- Bell-shaped dress of a waiter robot. It hides the base, holds a loudspeaker and a touch screen, and lifts off upward for service.
- Datum: robot's axis and floor, mm. The robot faces −y, with its left hand at +x; angles run from +x toward +y.
- Below: a base ring with its rim at 82 high, 272 outside radius, 269 inside. Four brackets inside it have their outer faces at radius 257. M4 screws in 6 mm sleeves join ring and brackets at 73 high, at 42°, 138°, 222° and 318°. At the front a sensor block inside the ring reaches 63 high, under the skirt's lower end.
- Above: a waist band of 121 inside radius hangs down to 727; the torso inside it ends at 752.
- It must clear a deck corner at radius 197, 391 high, and a battery corner at radius 232, 338 high, and pass over a shelf of radius 94.
- Loudspeaker: 4 inch, front, centre 660 high. Screen: rear, centre 677 high, body 123 × 69, bezel 138 × 86.
- At most 700 across. Chair knocks, mop water, spills. 150 a year.

A hollow body that narrows both ways from its hem, 618 mm across, cannot leave a one-piece forming tool. Rotomoulding makes it without a seam, in PA6 with a 4 mm wall, and its tool suits 150 a year. Both ends, the screen's opening and the grille are routed or drilled afterwards.

The process scatters in size, so no fit depends on the shell. A shoulder rests on the ring's rim. Below it a spigot of 265 mm radius has 4 mm to the ring and 4 mm to the brackets; the sleeves centre it through 7 mm holes.

The top ends at 744, inside the waist band, with 8 mm to the torso. A shell that comes out long meets the band's lower edge before that: the gap there is 2.5 mm, and a shell that is 5 mm too long, and wider in proportion, uses it up. So 5 mm is the limit. Spills from the band run down the outside. The 200 mm top opening passes the shelf.

A cone cannot seat a flat bezel, so a pad of 148 × 94 is moulded on for the screen. Its rounded edge leaves 136 × 82 flat, which bears the bezel on 6 mm all round the opening; the bezel's rim overhangs this flat by 1 to 2 mm. The speaker sounds through 235 holes of 2.5 mm. They face 18° upward, so a spill that runs down the front enters them, and with nothing behind them it would reach the speaker. A water-repellent acoustic cloth is needed to stop it. The skirt has no room for the cloth's glue: the holes reach 56 mm from the grille's middle, and at 57 mm begins the glued face of the baffle, the ring that carries the speaker. So the cloth is asked of the baffle's designer: 110 mm across, glued all round to the step inside the baffle, before the baffle is glued in. This step lies 12 mm behind the wall at the grille's middle, but the wall curves back to 1 mm from it at the cloth's left and right edges, so cloth and glue must be thinner than that. The baffle has no cloth yet; until it has, a spill can reach the speaker. The holes slope inward, so a few millilitres can stay in front of the cloth until they dry. Paint finishes the outside.

The model, in CadQuery:

```python
"""Skirt."""

import math
import cadquery as cq


def sin(angle):
    return math.sin(math.radians(angle))


def cos(angle):
    return math.cos(math.radians(angle))


def tan(angle):
    return math.tan(math.radians(angle))


def polar(radius, angles):
    return [(radius * cos(a), radius * sin(a)) for a in angles]


RING_R = 272
RING_TOP = 82
SHELL_SCREW_Z, SHELL_ANGLES = 73, (42, 138, 222, 318)
SKIRT_WALL, HEM_R, HEM_Z, HEM_EDGE, SHELL_EDGE = 4, 312, 138, 30, 6
SKIRT_Z = 64
SKIRT_SPIGOT = 265
SKIRT_SHOULDER = 276
SLEEVE_L = 15
SLEEVE_HOLES = (6.5, 7)
SKIRT_SEAT = RING_TOP + 0.1  # with the paint of both
SKIRT_OPENING = SKIRT_SPIGOT - SKIRT_WALL - 0.1
WAIST_R = 121
WAIST_Z = 727
SKIRT_WAIST, SKIRT_NECK, SKIRT_TOP, WAIST_OPENING = WAIST_R - 2.5, WAIST_R - 4, 744, 100
SKIRT_ANGLE = math.degrees(math.atan2(HEM_R - SKIRT_WAIST, WAIST_Z - HEM_Z))
GRILLE_Z, GRILLE_HOLE = 660, 2.5
GRILLE_RINGS = [(0, 1), (7, 6), (13, 12), (19, 18), (25, 18), (31, 36), (37, 36), (43, 36), (49, 36), (55, 36)]  # radius, holes; they need a water-repellent cloth behind them, on the speaker's baffle, which still lacks it
SCREEN_Z = 677
PAD_W, PAD_H, PAD_CORNER, PAD_PROUD, PAD_DEPTH, PAD_ROOT = 148, 94, 10, 2, 50, 2  # the pad that is moulded on the skirt for the screen; its rounded edge leaves 136 x 82 flat
SCREEN_CUT = (124, 70)
SCREEN_CORNER = 5


def facing(origin, turn, rise):
    """A plane whose normal is turned from the front toward the left hand, and rises above level; its x stays level."""
    return cq.Plane(origin, (cos(turn), sin(turn), 0), (sin(turn) * cos(rise), -cos(turn) * cos(rise), sin(rise)))


def on_round(radius, z, turn, rise):
    return facing((radius * sin(turn), -radius * cos(turn), z), turn, rise)


def skirt_radius(z):
    return SKIRT_WAIST + (WAIST_Z - z) * tan(SKIRT_ANGLE)


GRILLE = cq.Workplane(on_round(skirt_radius(GRILLE_Z), GRILLE_Z, 0, SKIRT_ANGLE))
GRILLE_HOLES = [p for radius, count in GRILLE_RINGS for p in polar(radius, [270 + 360 * k / count for k in range(count)])]
SCREEN = cq.Workplane(on_round(skirt_radius(SCREEN_Z), SCREEN_Z, 180, SKIRT_ANGLE)).workplane(offset=PAD_PROUD)
SHELL_SCREWS = [on_round(RING_R, SHELL_SCREW_Z, a + 90, 0) for a in SHELL_ANGLES]


def turned_body(outline, wall=0):
    """A solid about z from corners (r, z, radius), from the bottom up."""
    # the inner side starts a wall beyond the axis, so that the offset brings it onto the axis
    points = [(-wall, outline[0][1]), *[c[:2] for c in outline], (-wall, outline[-1][1])]
    section = cq.Face.makeFromWires(cq.Wire.makePolygon([cq.Vector(*p) for p in points], close=True))
    for r, z, radius in outline:
        corner = min(section.Vertices(), key=lambda v: (v.Center() - cq.Vector(r, z)).Length)
        section = section.fillet2D(radius, [corner])
    wire = section.outerWire()
    if wall:
        wire = wire.offset2D(-wall, "arc")[0]
    return cq.Workplane("XZ").placeSketch(cq.Sketch().face(wire)).revolve(360, (0, 0, 0), (0, 1, 0))


def skirt_bell(wall=0):
    return turned_body([(SKIRT_SPIGOT, SKIRT_Z, SHELL_EDGE), (SKIRT_SPIGOT, SKIRT_SEAT, 3), (SKIRT_SHOULDER, SKIRT_SEAT, SHELL_EDGE), (HEM_R, HEM_Z, HEM_EDGE),
                        (SKIRT_NECK, WAIST_Z + (SKIRT_WAIST - SKIRT_NECK) / tan(SKIRT_ANGLE), 3), (SKIRT_NECK, SKIRT_TOP, SHELL_EDGE + 3)], wall)


def skirt_body(wall=0):
    """The bell with the screen's pad."""
    pad = prism(SCREEN.workplane(offset=-wall), PAD_W - 2 * wall, PAD_H - 2 * wall, PAD_CORNER - wall, -PAD_DEPTH)
    pad = (
        pad.faces(cq.selectors.DirectionMinMaxSelector(SCREEN.plane.zDir))
        .edges()
        .fillet(SHELL_EDGE - 0.7 * wall)  # the wall thickens in this edge
    )
    body = pad.union(skirt_bell(wall))
    # the pad's root is the only inner loop on the bell's cones
    root = [e for face in body.faces("%CONE").vals() for wire in face.innerWires() for e in wire.Edges()]
    return body.newObject(root).fillet(PAD_ROOT + wall)


def prism(workplane, width, height, corner, length):
    section = cq.Sketch().rect(width, height).vertices().fillet(corner)
    return workplane.placeSketch(section).extrude(length)


skirt = (
    skirt_body()
    .cut(skirt_body(SKIRT_WALL))
    .cut(cq.Workplane("XY", origin=(0, 0, SKIRT_Z)).cylinder(2 * SHELL_EDGE + 2, SKIRT_OPENING))
    .cut(cq.Workplane("XY", origin=(0, 0, SKIRT_TOP)).cylinder(4 * SKIRT_WALL, WAIST_OPENING))
    .cut(prism(SCREEN.workplane(offset=1), *SCREEN_CUT, SCREEN_CORNER, -2 * SKIRT_WALL))
)
for screw in SHELL_SCREWS:
    skirt = skirt.cut(cq.Workplane(screw).circle(SLEEVE_HOLES[1] / 2).extrude(-2 * SLEEVE_L))
skirt = skirt.cut(GRILLE.workplane(offset=1).pushPoints(GRILLE_HOLES).circle(GRILLE_HOLE / 2).extrude(-22))

result = skirt
```
